A small servo turns only 180°, but the sensor head it drives must cover 360°. This wheel sits on the servo and drives the head's pinion. Datum: the servo shaft's axis and the lower face of the pinion.

- The pinion is acetal: 14 teeth, module 0.5, 20° pressure angle, profile shift +0.3, 2.6 wide. Its axis is 10.5 away.
- The servo's shaft is acetal, 2.6 in diameter with a flat 0.9 from its axis, and stands 2.6 high.
- A fixed boss at height 2.85 keeps the wheel from rising. The wheel must go on by hand, without a screw.
- The nearest wall is 9.5 from the shaft's axis; the servo's top is 1.1 below.
- Servo torque is 15 mN m at most. The head scans back and forth throughout each flight.
- No lubrication in service, dry air.
- One per aircraft, 100,000 a year.

Doubling the angle takes 28 teeth against 14, and with module 0.5 that gives exactly the 10.5 mm between axes. The pinion is shifted by +0.3, so the wheel is shifted by -0.3 to keep the distance.

At 15 mN m the tooth force is 15 / 7 = 2.1 N. Over a face 2.6 mm wide, with a form factor of 0.3, bending is 2.1 / (2.6 × 0.5 × 0.3) = 5.4 MPa. A plastic wheel is enough, and at this number it is moulded. I choose nylon, since it runs dry against acetal better than acetal on itself.

Between rim and hub the wheel is only a 1 mm web, which saves mass and keeps the moulding from sinking near the teeth. The hub is 5.2 mm across. Its bore repeats the shaft's flat and is 0.02 mm tight, so the flat drives and the squeeze removes play: it is 2.58 mm across, with its flat 0.89 mm from the axis. With 2800 MPa for both dry plastics, and 2.07 and 0.65 for the give of hub and shaft, the pressure is 0.02 / 2.6 × 2800 / (2.07 + 0.65) = 7.9 MPa, and over 21 mm² at a friction of 0.2 that takes about 33 N, which a thumb can give. A bore 0.06 mm tight would take about 100 N, too much to go on by hand. The gate sits on the web, away from the teeth.

CAD program (CadQuery, mm):

```python
"""Pan wheel. The servo's wheel."""

import math
import cadquery as cq

WALL = 1
MODULE = 0.5
WHEEL_TEETH = 28
SHIFT = 0.3
BACKLASH = 0.08
GEAR_H = 2.6
SERVO_SHAFT = 2.6
SERVO_FLAT = 0.9
tan = lambda degrees: math.tan(math.radians(degrees))
cos = lambda degrees: math.cos(math.radians(degrees))


def gear_outline(teeth, shift):
    """Involute teeth of 20 degrees; one is centred on +x."""
    pitch = MODULE * teeth / 2
    base, tip, root = pitch * cos(20), pitch + MODULE * (1 + shift), pitch - MODULE * (1.25 - shift)
    involute = lambda r: math.tan(math.acos(min(base / r, 1))) - math.acos(min(base / r, 1))
    half = lambda r: (MODULE * (math.pi / 2 + 2 * shift * tan(20)) - BACKLASH) / (2 * pitch) + involute(pitch) - involute(r)
    polar = lambda r, a: (r * math.cos(a), r * math.sin(a))
    radii, step = [root + (tip - root) * k / 5 for k in range(6)], 2 * math.pi / teeth
    outline = cq.Workplane("XY").moveTo(*polar(root, -half(root)))
    for a in (k * step for k in range(teeth)):
        up, down = [polar(r, a - half(r)) for r in radii], [polar(r, a + half(r)) for r in radii[::-1]]
        outline = (
            outline.spline(up[1:], includeCurrent=True)
            .threePointArc(polar(tip, a), down[0])
            .spline(down[1:], includeCurrent=True)
            .threePointArc(polar(root, a + step / 2), polar(root, a + step - half(root)))
        )
    return outline.close()


def flatted(d, flat, height):
    """A round with a flat toward +x, that far from its axis."""
    r = d / 2
    v = math.sqrt(r**2 - flat**2)
    return cq.Workplane("XY").moveTo(flat, -v).lineTo(flat, v).threePointArc((-r, 0), (flat, -v)).close().extrude(height)


wheel = (
    gear_outline(WHEEL_TEETH, -SHIFT)
    .extrude(GEAR_H)
    .rotate((0, 0, 0), (0, 0, 1), 180 / WHEEL_TEETH - 90)
)
recess = (
    cq.Workplane("XY", origin=(0, 0, WALL))
    .circle(MODULE * WHEEL_TEETH / 2 - 2.1)
    .circle(SERVO_SHAFT / 2 + 1.3)
    .extrude(GEAR_H - WALL)
)
wheel = wheel.cut(recess)
wheel = wheel.cut(flatted(SERVO_SHAFT - 0.02, SERVO_FLAT - 0.01, GEAR_H))  # tight on the shaft, but goes on by hand

result = wheel
```
